- Holds a roller that runs on finished paving and sets a clamp's height.
- Datum: the roller's axis; z up.
- Roller: 70 mm diameter, 64 mm long, on an M12 bolt.
- An M16 × 160 screw hangs from the fork, its head on top and a nut beneath. It passes through a fixed tapped sleeve, 30 mm diameter, z 90 to 130 mm at mid setting, with a 15 mm lock nut on top.
- The screw's tip must stay clear of the roller. An 8 mm web, welded in at z 42 to 50 mm, steadies it.
- Height setting: at least 25 mm each way.
- Load: 2 kN upward on the roller.
- Wet sand. 400 a year.

A single strip bent into an upside-down U carries the bolt at both ends and needs no welded corners. The legs stand 66 mm apart, which gives the roller 1 mm on each side.

The top is 200 mm above the axis. The screw's tip then ends at 40 mm, 5 mm above the roller. There are 40 mm between web and sleeve, and 32 mm between the two nuts, for setting the height.

Flat bar of 35 × 8 mm is used. Each leg brings 1 kN to the top, 25 mm from the nut's edge: 25 N m, or 67 MPa in the full bar and 130 MPa across the screw's hole, which leaves 18 mm of the width. S235 bears this and bends well round the 12 mm inside radius.

The legs run 18 mm past the axis. The 12.2 mm holes are drilled through both in line after bending, so that the bolt sits square; the screw gets a 17 mm hole in the top.

CAD program (CadQuery, mm):

```python
"""Roller fork."""

import cadquery as cq

CLEAR = {6: 6.6, 8: 9, 10: 11, 12: 13, 16: 17}  # clearance holes
FORK, FORK_GAP, FORK_H, FORK_R, FORK_TAIL, FORK_HOLE = (8, 35), 66, 200, 16, 18, 12.2


def arch(width, top, radius):
    """A block from the fork's tail up to top, with its upper corners rounded."""
    return (
        cq.Workplane("XY", origin=(0, 0, -FORK_TAIL))
        .box(width, FORK[1], top + FORK_TAIL, centered=(True, True, False))
        .edges("|Y and >Z")
        .fillet(radius)
    )


def make_roller_fork():
    outer = arch(FORK_GAP + 2 * FORK[0], FORK_H, FORK_R + FORK[0] / 2)
    inner = arch(FORK_GAP, FORK_H - FORK[0], FORK_R - FORK[0] / 2)
    axle = cq.Workplane("YZ").circle(FORK_HOLE / 2).extrude(FORK_GAP, both=True)
    return (
        outer.cut(inner)
        .cut(axle)
        .faces(">Z")
        .workplane(origin=(0, 0, FORK_H))
        .hole(CLEAR[16], 2 * FORK[0])
    )


result = make_roller_fork()
```
